Water enters a pool robot's pump through this piece, which is also the duct round the impeller and the bearing of a turning outlet collar. Datum: x along the shaft.

- At x 77.5 it sits on a 56.06 mm pilot, 2.8 mm long, with a key on top, 3 mm wide and 1.1 mm long.
- The impeller is 54 mm across, from x 104 to 116. Tip gap under 1 mm.
- The collar slides on from the outer end to x 107; its bore is 63.6 mm at x 116.5. An O-ring, 60 × 2 mm, seals and brakes it there with about 0.2 mm of squeeze.
- A screw in the collar, 2.9 mm across, points inward at x 111, from straight below when the collar is in mid-swing, and ends 29.8 mm from the axis. It holds the collar on and limits it to 40° each way, against 1 N·m by hand.
- Fixing posts come down at x 103, 41 mm either side, 1.5 mm above the axis, and take 3.5 mm screws from below.

Flow 2.5 L/s, drawn in before the impeller. Chlorinated water. 100,000 a year. The robot's tub comes off by hand and bares this piece, so its openings must keep a small child's finger (IEC 61032 probe 19, 5.6 mm) from the blades.

The bore must stay round close to the blades, so I choose PC: it shrinks little and evenly, and it is tough. It is injection moulded, with slides for the bore and ends.

The bore narrows from 56 mm at the pilot to 55.1 mm at the outlet for draft, which leaves 0.6 to 0.7 mm at the blade tips.

Water enters through 36 windows in three rows, each 4.8 mm along the shaft. Together they open about 2,300 mm², so the flow comes in at 1.1 m/s. They all face up or down and form with the two mould halves. Draft opens them to 5.4 mm outside, which still stops the 5.6 mm probe. Windows of 5.9 mm would open about 2,800 mm², but they would let a small child's finger through to the blades: they would be 0.3 mm wider than the probe at their narrowest, and 6.5 mm outside.

Past the windows the duct is 62.9 mm outside, and the collar turns on it. The O-ring's groove is 60 mm across at its floor, which squeezes the ring 0.2 mm. At x 111 an arc groove, 2 mm deep, takes the screw's end. At a stop, 1 N·m makes 33 N there, about 9 MPa.

Two lugs, 3 mm thick, meet the posts.

The part in build123d (millimetres):

```python
"""Intake cage."""

from functools import cache
from math import asin, degrees, radians, tan
from build123d import *

SIDES = (1, -1)
CUT = Mode.SUBTRACT
LEAST_DRAFT = 0.6
CLEAR_35 = 3.8
NOZZLE_SWING = 40
TUBE_X = 74
FLANGE_R = 30.3
CAP_T = 3.5
CAGE_X0, CAGE_X1, CAGE_BORE_R, DUCT_X, DUCT_R = TUBE_X + CAP_T, 120, 28, 103, 31.45
CAGE_ROWS, CAGE_ROW_W, CAGE_COLUMNS = (83.7, 91.7, 99.7), 4.8, ((1.1, 11.8), (13.8, 22.2), (24.2, 33))  # with draft, still under the 5.6 mm probe
CAGE_KEY = (3, 1.2)
RING_X, RING_GROOVE_R = 116.5, 30  # groove for an O-ring 60 x 2
STOP_X, STOP_SEAT_R, STOP_SCREW_L, STOP_SCREW_END = 111, 39.3, 9.5, 0.4
MOUNT_Y = 41
CAGE_LUG_X = 103
CAGE_LUG_T = 3


def lean(height, angle):
    return height * tan(radians(angle))


def peg(d, start, end, draft=1.0, mode=Mode.ADD, way=(0, 0, 1)):
    """A round feature along an axis, d across at start; it narrows toward end by the draft."""
    way, length = Vector(way), abs(end - start)
    plane = Plane(way * start, z_dir=way * (1 if end > start else -1))
    shape = Solid.make_cone(d / 2, d / 2 - lean(length, draft), length, plane) if draft else Solid.make_cylinder(d / 2, length, plane)
    add(shape, mode=mode)


@cache
def tapered(length, width, r, z0, z1, draft):
    """A block, length x width at z0, that narrows toward z1 by the draft."""
    less = lean(abs(z1 - z0), draft)
    with BuildPart() as block:
        for z, inset in ((z0, 0), (z1, less)):
            with BuildSketch(Plane.XY.offset(z)):
                if r:
                    RectangleRounded(length - 2 * inset, width - 2 * inset, r - inset)
                else:
                    Rectangle(length - 2 * inset, width - 2 * inset)
        loft(ruled=True)
    return block.part


def pad(length, width, r, z0, z1, draft=1.0, mode=Mode.ADD):
    add(tapered(length, width, r, z0, z1, draft), mode=mode)


def outline(points):
    """A polygon at its own coordinates, whichever way round its corners are listed."""
    turning = sum(a[0] * b[1] - b[0] * a[1] for a, b in zip(points, points[1:] + points[:1]))
    return Polygon(*(points if turning > 0 else points[::-1]), align=None)


stop = NOZZLE_SWING + degrees(asin(1.45 / (STOP_SEAT_R - STOP_SCREW_L + STOP_SCREW_END)))
with BuildPart() as cage:
    with BuildSketch():
        outline([(CAGE_X0, CAGE_BORE_R), (CAGE_X0, FLANGE_R), (DUCT_X, FLANGE_R + 0.4), (DUCT_X + 1, DUCT_R), (RING_X - 1.5, DUCT_R), (RING_X - 1.35, RING_GROOVE_R),
                 (RING_X + 1.35, RING_GROOVE_R), (RING_X + 1.5, DUCT_R), (CAGE_X1 - 0.6, DUCT_R), (CAGE_X1, DUCT_R - 0.5),
                 (CAGE_X1, CAGE_BORE_R - lean(CAGE_X1 - CAGE_X0, LEAST_DRAFT))])
    revolve(axis=Axis.X)
    for y0, y1 in CAGE_COLUMNS:
        with Locations(Rot(0, 0, 0), Rot(180, 0, 0)), Locations(*[(x, s * (y0 + y1) / 2) for x in CAGE_ROWS for s in SIDES]):
            pad(CAGE_ROW_W, y1 - y0, 0, 1, DUCT_R, -LEAST_DRAFT, CUT)
    with Locations((CAGE_X0, 0)):
        pad(2 * CAGE_KEY[1], CAGE_KEY[0] + 0.15, 0, CAGE_BORE_R - 1, DUCT_R, -LEAST_DRAFT, CUT)
    for s in SIDES:
        with Locations((CAGE_LUG_X + 0.2, s * (DUCT_R + 4))):
            pad(6.6, 11, 0, -CAGE_LUG_T / 2, CAGE_LUG_T / 2, 0)
        with Locations((CAGE_LUG_X, s * MOUNT_Y)):
            peg(9, -CAGE_LUG_T / 2, CAGE_LUG_T / 2, 0)
            peg(CLEAR_35, -CAGE_LUG_T, CAGE_LUG_T, 0, CUT)
    # Arc groove for the collar's screw
    with BuildSketch(Plane.XZ.rotated((-stop, 0, 0))):
        outline([(STOP_X - 1.6, -DUCT_R + 2), (STOP_X + 1.6, -DUCT_R + 2), (STOP_X + 1.7, -DUCT_R - 1), (STOP_X - 1.7, -DUCT_R - 1)])
    revolve(axis=Axis.X, revolution_arc=2 * stop, mode=CUT)

result = cage.part
```
